Twelve M10 screws clamp a live hub through a soft insulating ring, and their force has to be spread before it reaches that ring.

The screws stand on a 116 mm circle, the first 15° from the datum line, each tightened to 20 kN through a conical washer 23 mm across. The insulating ring below is 2 mm thick, 143.6 mm outside and 87 mm inside, with 13.5 mm holes holding loose insulating sleeves of 13 mm that must stay in place. Everything touching the screws is at gearbox potential. The hub's wall, 144 mm across, and a flange 86 mm across in the middle are live, so keep at least 2 mm of air to both.

There is 6 mm of height between the insulating ring and the washers. Grease and some warmth; 120 a year.

Steel spreads the force, so this is a flat S235 ring, laser-cut with all its holes and tumbled.

Washers alone would press on about 272 mm² each, which is 73 MPa on the insulation. A ring 139 mm outside and 93 mm inside bears on 6,660 mm² in all, and 240 kN over that is 36 MPa. Its 23 mm width is that of the washers, so each is supported right across.

The same diameters keep it from the live parts: 2.5 mm of air to the hub's wall and 3.5 mm to the middle flange. The insulating ring also stands out beyond both of its edges.

Thickness is 4.76 mm. Neighbouring washers are 7 mm apart, and force spreading at 45° through the ring closes that gap. It also fits the 6 mm of height. The holes are 11 mm, clear of the M10 screws but too small for the 13 mm sleeves to rise through.

The model, in build123d:

```python
"""Clamp ring. It spreads the force of the hub's screws over the insulating ring."""

from math import cos, radians, sin
from build123d import *

plate_5 = 4.76
CLEAR = {5: 5.5, 6: 6.6, 8: 9.0, 10: 11.0, 12: 13.5, 20: 22.0}


def ring(count, circle, start=0.0):
    """Evenly spaced points on a bolt circle."""
    return [(circle / 2 * cos(a), circle / 2 * sin(a)) for a in (radians(start + 360 * k / count) for k in range(count))]


turn_out_screws = ring(12, 116, 15)
clamp_d = 139
clamp_bore = 93
UP = (Align.CENTER, Align.CENTER, Align.MIN)
outside = clamp_d
bore = clamp_bore
thickness = plate_5
hole = CLEAR[10]

with BuildPart() as plate:
    Cylinder(outside / 2, thickness, align=UP)
    Hole(bore / 2)
    with Locations(*turn_out_screws):
        Hole(hole / 2)

result = plate.part
```
